Covers a floor robot's left drive wheel and closes its swing arm's bearings from above. Datum: robot centre at floor level; x left, y rearward, z up; mm.

- Chassis box: top z 36, inside x 98–137, y −63 to 28, and x 98–121 on to y 46; walls 2.
- Bosses, 6 across, top z 37.5, for 2.9 screws: (90.5, −25), (144.5, −33), (128.7, 36.5).
- Arm pivot: y −47.8, z 36. Journals: 27.5 at x 97, 8 at x 138.
- Wheel: 64 × 16, centre (108, 2, 32).
- Raised arm: top z 50.6 at (131.5, 2), pushes up 25 N.
- Arm's horn: x 99–131.5, 3 thick, leans 26° forward, must stop upright over the pivot.
- Spring: hooks on at (130.3, 12, 60), pulls forward 8.4 N.
- Drop sensor: (109, −33.6, 58), holes 9.5 apart.
- Wall sensor board: (112.5, −80, 46), facing 15° ahead of left.
- Ceiling: z 68.
- 100,000 yearly.

Many seats at fixed places and light loads point to one ABS moulding with 2 mm walls. It follows the chassis box and has its roof at z 54.

The wheel needs more height. An arch of 33.5 mm inside radius clears the tyre by 1.5 mm, and its top at z 67.5 stays 0.5 mm under the ceiling.

Half-round saddles of 28.1 and 8.3 mm close over the journals, so the arm is laid in and needs no separate bearing caps.

Both stops are moulded in. A 6 × 3 mm pad stops the raised arm, and its section carries 25 / 18 = 1.4 MPa. The rear edge of the horn's slot, 1.5 mm behind the pivot, catches the horn when it is upright.

The spring's hook is a post 3.6 mm square with a rib at its foot. The pull acts 4 mm above the rib: 8.4 × 4 / 6.6 = 5 MPa, low enough for a lasting load. Posts and a bracket carry the two sensors.

The part in CadQuery (millimetres):

```python
"""Left wheel housing."""

import math
import cadquery as cq

BODY_R, HEIGHT = 160, 78
WALL, DRAFT, RIB_DRAFT = 2, 1, 0.6
SMALL_PILOT = 1.7
SMALL_BOSS = 5
LARGE_CLEAR = 3.2
LARGE_BOSS = 6
PCB_T = 1.6
GATE_PITCH = 9.5
GATE_FOOT = 2
GATE_REACH = 12
WHEEL_X = 108
WHEEL_D = 64
AXLE_Y, AXLE_Z = 2, WHEEL_D / 2
ARM_L = 50
PIVOT_Z = 36
ARM_TILT = math.degrees(math.asin((PIVOT_Z - AXLE_Z) / ARM_L))
PIVOT_Y = AXLE_Y - ARM_L * math.cos(math.radians(ARM_TILT))
CASE_X = 117.5
CASE_JOINT = 14
CASE_R = (14.2, 18.6)
SADDLE_D = 28.1
TRUNNION_D = 8
HORN_T = 3
HORN_END = -18.5
WHEEL_ROOM = [(98, -63), (137, -63), (137, 28), (121, 28), (121, 46), (98, 46)]
HOUSING_Z, ARCH_R, ARCH_X = 54, 35.5, 120.5
HOUSING_SCREWS, HOUSING_EARS = [(90.5, -25), (144.5, -33), (128.7, 36.5)], (0, 180, 180)
HOOK_X, HOOK_Y, HOOK_Z, PULL_SPRING_D = 130.25, 12, 60, 7
DROP_GATE = (109, PIVOT_Y + HORN_T / 2 + 0.7 + GATE_REACH, HOUSING_Z + 4)
EYE_SEATS = {0: (0, -136.5, 180), 1: (112.5, -80, 255), -1: (-112.5, -80, 105)}  # x, y and turn of each infrared board
EYE_Z = 46
EYE_PEG = 6.5


def lean(height, draft=DRAFT):
    return height * math.tan(math.radians(draft))


def outline(*corners):
    """A polygon; a third number rounds that corner."""
    points = [c[:2] for c in corners]
    shape = cq.Sketch().polygon(points + points[:1])
    for x, y, r in [c for c in corners if len(c) == 3]:
        shape = shape.reset().vertices(cq.selectors.NearestToPointSelector((x, y, 0))).fillet(r)
    return shape.reset()


def oblong(x0, x1, y0, y1):
    return outline((x0, y0), (x1, y0), (x1, y1), (x0, y1))


def prism(sketch, z0, z1, draft=0):
    """The sketch at z0, extruded up to z1 and narrowing by the draft on its way."""
    return cq.Workplane("XY", origin=(0, 0, z0)).placeSketch(sketch).extrude(z1 - z0, taper=draft)


def post(d, z0, z1, draft=RIB_DRAFT):
    """A round boss from z0 to its free end z1, where it is d across."""
    high = z1 - z0
    return cq.Workplane("XY", origin=(0, 0, z0)).circle(d / 2 + lean(high, draft)).extrude(high, taper=draft)


def pilot(d, z0, z1):
    """The cored hole of a thread-forming screw, with a lead-in at its mouth z0."""
    deep = z0 - z1
    draft = RIB_DRAFT if deep > 7 else 0
    return (
        cq.Workplane("XZ")
        .polyline([
            (0, z0),
            (d / 2 + 0.3, z0),
            (d / 2 + lean(3.7, draft), z0 - 0.3),
            (d / 2 + lean(4 - deep, draft), z1),
            (0, z1),
        ])
        .close()
        .revolve(360, (0, 0, 0), (0, 1, 0))
    )


def wheel_room(grow=0):
    """The plan of a wheel's box, grown outward."""
    ways = [(-1, -1), (1, -1), (1, 1), (1, 1), (1, 1), (-1, 1)]
    radii = [1.4 + grow, 1.4 + grow, 2 + grow, 3 - grow, 2 + grow, 2 + grow]
    return outline(*[(x + u * grow, y + v * grow, r) for (x, y), (u, v), r in zip(WHEEL_ROOM, ways, radii)])


def eye_seat(z0):
    """Boss and peg under an infrared board."""
    return (
        post(SMALL_BOSS, z0, EYE_Z)
        .union(prism(oblong(1, EYE_PEG + 2, -1.2, 1.2), z0, EYE_Z, RIB_DRAFT))
        .union(post(1.8, EYE_Z, EYE_Z + PCB_T + 0.6, 0).translate((EYE_PEG, 0, 0)))
        .cut(pilot(SMALL_PILOT, EYE_Z, max(z0 + 1.5, EYE_Z - 15)))
    )


roof = HOUSING_Z - WALL
inboard = WHEEL_ROOM[0][0]


def arch(grow):
    """The wheel's arch with sharp edges."""
    tyre = cq.Workplane("YZ", origin=(0, AXLE_Y, AXLE_Z)).circle(ARCH_R + grow).extrude(BODY_R)
    plan = oblong(inboard - WALL - grow, ARCH_X + grow, -2 * ARCH_R, 2 * ARCH_R)
    return prism(plan, PIVOT_Z, HEIGHT, DRAFT).intersect(tyre)


arch_outside = arch(0).edges("not %LINE").filter(lambda e: e.Center().x > WHEEL_X).fillet(1.5 * WALL)
arch_inside = arch(-WALL).edges("not %LINE").fillet(0.5 * WALL)

housing = prism(wheel_room(WALL), PIVOT_Z, HOUSING_Z, DRAFT).union(arch_outside)
# the foot of the arch on the roof
housing = housing.edges(
    cq.selectors.BoxSelector((inboard, -ARCH_R, HOUSING_Z - 0.1), (ARCH_X, ARCH_R, HOUSING_Z + 0.1))
).fillet(WALL / 2)

ear = (
    prism(outline((-4.4, -4.4, 4.3), (6.8, -4.4), (6.8, 4.4), (-4.4, 4.4, 4.3)), PIVOT_Z, PIVOT_Z + 3.5, DRAFT)
    .cut(post(LARGE_BOSS + 0.3, PIVOT_Z, PIVOT_Z + 1.5, 0))
    .cut(post(LARGE_CLEAR, PIVOT_Z, PIVOT_Z + 3.5, 0))
)
for (x, y), turn in zip(HOUSING_SCREWS, HOUSING_EARS):
    housing = housing.union(ear.rotate((0, 0, 0), (0, 0, 1), turn).translate((x, y, 0)))

x, y, turn = EYE_SEATS[1]  # bracket of the side sensor
wall_y = WHEEL_ROOM[0][1] - 1
housing = (
    housing
    .union(prism(outline((x - 7, wall_y), (x - 7, y - 9.5, 3), (x + 4, y - 9.5, 3), (x + 4, wall_y)), PIVOT_Z, PIVOT_Z + WALL))
    .union(prism(oblong(x - 0.9, x + 0.9, y + 1, wall_y), PIVOT_Z, EYE_Z - 3, RIB_DRAFT))
    .union(eye_seat(PIVOT_Z + 1).rotate((0, 0, 0), (0, 0, 1), turn).translate((x, y, 0)))
)

room = prism(wheel_room(), PIVOT_Z, roof, DRAFT).faces(">Z").edges().fillet(WALL / 2)
housing = housing.cut(room).cut(arch_inside)

# the bearing seats of the swing arm
pivot = cq.Workplane("YZ", origin=(0, PIVOT_Y, PIVOT_Z))
housing = (
    housing
    .cut(pivot.workplane(offset=inboard - 4).circle(SADDLE_D / 2).extrude(5))
    .cut(pivot.workplane(offset=WHEEL_ROOM[1][0] - 1).circle((TRUNNION_D + 0.3) / 2).extrude(5))
)

# the horn's slot
housing = housing.cut(
    prism(
        oblong(CASE_X + HORN_END - 0.3, CASE_X + CASE_JOINT + 0.3, WHEEL_ROOM[0][1] + 0.5, PIVOT_Y + HORN_T / 2),
        roof - WALL / 2,
        HOUSING_Z,
    )
)

# upper stop
housing = housing.union(
    prism(oblong(-3, 3, -1.5, 1.5), AXLE_Z + CASE_R[1], roof).translate((CASE_X + CASE_JOINT, AXLE_Y, 0))
)

# the peg and the screw hole of a photo interrupter
gate_x, gate_y, gate_z = DROP_GATE
for side in (-1, 1):
    housing = housing.union(
        post(SMALL_BOSS - 0.4, HOUSING_Z - 1, gate_z).translate((gate_x + side * GATE_PITCH / 2, gate_y, 0))
    )
housing = (
    housing
    .union(post(2.25, gate_z, gate_z + GATE_FOOT + 0.5, 0).translate((gate_x - GATE_PITCH / 2, gate_y, 0)))
    .cut(pilot(SMALL_PILOT, gate_z, gate_z - 5.2).translate((gate_x + GATE_PITCH / 2, gate_y, 0)))
)

# the spring's hook, with a window under its nose
hook = (
    prism(outline((-1.8, 0, 1), (1.8, 0, 1), (1.8, 3.6, 1), (-1.8, 3.6, 1)), HOUSING_Z, HOOK_Z + 3, RIB_DRAFT)
    .union(prism(oblong(-0.8, 0.8, -5, 1), HOUSING_Z, HOOK_Z - PULL_SPRING_D / 2 - 0.5, RIB_DRAFT))
    .union(prism(oblong(-1, 1, 2, 5.6), HOOK_Z + 1.2, HOOK_Z + 3))
)
window = prism(oblong(-1.5, 1.5, 3.6, 6.6), roof, HOUSING_Z)
housing = housing.union(hook.translate((HOOK_X, HOOK_Y, 0))).cut(window.translate((HOOK_X, HOOK_Y, 0)))

result = housing
```
